Needed: 100,000 a year of the part that closes a six-pole terminal housing from below and joins it to two rail feet. Heights count from the housing's rim, depths from its front face.

- Housing: recess 30.4 x 18.9, 2 high. Front and rear walls 0.7 thick, each with six windows 2.5 x 0.9, lower edge at 1.0, pitch 5.08. Partitions 0.75 thick hang midway between poles, down to 1.0, from depth 1.7 to 18.6.
- Each pole: stop the wire at depth 9.0. Carry a 2.4 mm bar at height 8.3, ahead of its drop at depth 10.8 (inner radius 1), and at 2.6 as far as 16. Stop a cage, 4.4 long about depth 6.6, with its underside at 4.6.
- Feet, centred at ±7.62, slide in from the rear: key 8.35 wide, reaching 3.8 left of its 2 mm web's centre. At the rear stop it is 2.8 thick, from -2.85 to -0.05; by depth 2.8 it thins to 2.5, from -2.7 to -0.2, and stays so to its tip. Its front latch and rear stop are 17.7 apart. Foot tops at -4.6.
- Loads: 80 N down on a bar, 50 N lifting the housing, 25 N a foot along the key.
- 320 V, V-0, -40 to 105 °C.

The part touches live bars and needs many small features, so it is injection moulded in flame-retardant PA6, V0.

A 2 mm plate fills the recess. Twelve barbs snap into the windows. Most stand 0.45 mm out, but those at the ends only 0.3 mm, because the housing wall is stiff near its corners. Grooves 1.1 mm deep take the partitions and lengthen the surface path between poles.

At each pole one post does two jobs: its front face stops the wire at 9.0 mm, and its top carries the bar under the screwdriver. A lower rib stops the cage, and another backs the bar towards the pin.

Below the plate, two channels 17.6 mm long take the feet. One side core from the rear forms both tunnels, so they taper from 8.9 x 2.9 mm to 8.6 x 2.6 mm. A 2.1 mm slot in each floor guides the web. Latch and stop bear on the channel's two ends.

The model, in CadQuery:

```python
"""Base. Snaps into the housing from below, shuts the metal parts in, and carries the feet."""

import cadquery as cq

POLES, PITCH = 6, 5.08
POLE_X = [(n - (POLES - 1) / 2) * PITCH for n in range(POLES)]
DRAFT = 0.5
EDGE_R = 0.35
LENGTH = 41.5
DEPTH = 20.3
ROW_LENGTH = 31.8
SCREW_Y, PIN_Y = 6.6, 16
WIRE_WAY = 2.8
WIRE_Z = 5.5
WINDOW_Z = 1
SKIRT = 0.7
RELIEF_W = 1
PARTITION, FIN_Z = 0.75, 1  # 0.8 and more between the cages; it runs on down into a groove of the base
POCKET_L = 4.8
BAR_T = 1
BAR_W, BAR_R, LINK_Y, BAR_Z = 2.4, 1, 11.3, 2.6
TONGUE_Z = WIRE_Z + WIRE_WAY
CAGE_T = 0.7
CAGE_L = 4.4
CAGE_Z = WIRE_Z - CAGE_T
DROP = 0.2  # wide open, the floor lies this far under the entry's sill
PLAY = 0.1
SNUG = 0.05
PLATE_T = 2
RIB_W = 1.4
BARB, BARB_W, END_BARB, END_BARB_W, BARB_LAND = 0.45, 2.1, 0.3, 1.6, 0.1
BARB_Z = WINDOW_Z + SNUG
FOOT_X = 1.5 * PITCH
FEET_X = (-FOOT_X, FOOT_X)
CHANNEL_W, CHANNEL_H, CHANNEL_Y = 11.2, 4.1, 0.4
TUNNEL_LEFT, TUNNEL_RIGHT, TUNNEL_H, CHANNEL_END = -4.15, 4.75, 2.9, 18  # T-slot at its wide rear end
WEB_W = 2


def poles(y=0):
    return [(x, y) for x in POLE_X]


def partition_feet(play=0):
    """The lower ends of the partitions, or with play the grooves that take them."""
    return (
        cq.Workplane("XY", origin=(0, 0, PLATE_T))
        .pushPoints([(x + PITCH / 2, DEPTH / 2) for x in POLE_X[:-1]])
        .rect(PARTITION + 2 * play, DEPTH - 2 * (SKIRT + RELIEF_W - play))
        .extrude(FIN_Z - play - PLATE_T, taper=DRAFT)
    )


def key_tunnels():
    return (
        cq.Workplane("XZ", origin=(0, CHANNEL_END, 0))
        .pushPoints([(x + (TUNNEL_LEFT + TUNNEL_RIGHT) / 2, -TUNNEL_H / 2) for x in FEET_X])
        .rect(TUNNEL_RIGHT - TUNNEL_LEFT, TUNNEL_H)
        .extrude(CHANNEL_END - CHANNEL_Y, taper=DRAFT)
    )


front, back = SKIRT + PLAY, DEPTH - SKIRT - PLAY

# T-channels for the feet
base = (
    cq.Workplane("XY")
    .center(FOOT_X, (CHANNEL_Y + CHANNEL_END) / 2)
    .rect(CHANNEL_W, CHANNEL_END - CHANNEL_Y)
    .extrude(-CHANNEL_H, taper=DRAFT)
    .edges(">>Z[1]")
    .fillet(EDGE_R)
    .mirror("YZ", union=True)
)
skirt_room = cq.Workplane("XY", origin=(0, 0, -2 * PLAY)).box(LENGTH, front, 2 * PLAY, centered=(True, False, False))
base = base.cut(skirt_room)  # room for the skirt

# Plate that shuts the housing; its grooves make the way from pole to pole over 5 long
plate = (
    cq.Workplane("XY")
    .center(0, DEPTH / 2)
    .rect(ROW_LENGTH - 2 * front, back - front)
    .extrude(PLATE_T)
)
base = base.union(plate).cut(partition_feet(PLAY))

# Barbs for the housing's windows, smaller at the ends, where the skirt is stiff
for x in POLE_X:
    barb, width = (END_BARB, END_BARB_W) if abs(x) == POLE_X[-1] else (BARB, BARB_W)
    front_barb = (
        cq.Workplane("YZ", origin=(x, 0, 0))
        .polyline([(front, BARB_Z), (front, PLATE_T), (front - barb, BARB_Z + BARB_LAND), (front - barb, BARB_Z)])
        .close()
        .extrude(width / 2, both=True)
    )
    rear_barb = front_barb.mirror("XZ", (0, DEPTH / 2, 0))
    base = base.union(front_barb).union(rear_barb)

# Each pole: a post carries the tongue under the screwdriver's push and stops the wire,
# one rib stops the open cage, and another backs link and pin
post_front, post_back = SCREW_Y + POCKET_L / 2, LINK_Y - BAR_T / 2 - SNUG
for width, start, end, top in (
    (BAR_W, post_front, post_back, TONGUE_Z),
    (RIB_W, LINK_Y, PIN_Y, BAR_Z - SNUG),
    (RIB_W, SCREW_Y - CAGE_L / 2, (post_front + post_back) / 2, CAGE_Z - DROP),
):
    ribs = (
        cq.Workplane("XY", origin=(0, 0, PLATE_T))
        .pushPoints(poles((start + end) / 2))
        .rect(width, end - start)
        .extrude(top - PLATE_T, taper=DRAFT)
    )
    base = base.union(ribs)
base = base.edges(">Z").edges(">Y").fillet(BAR_R)

# Tunnel for each key, and the slot that guides its web
web_slots = (
    cq.Workplane("XY", origin=(0, 0, -CHANNEL_H))
    .pushPoints([(x, DEPTH / 2) for x in FEET_X])
    .rect(WEB_W + 2 * SNUG, DEPTH)
    .extrude(CHANNEL_H - TUNNEL_H / 2)
)
base = base.cut(key_tunnels()).cut(web_slots)

result = base
```
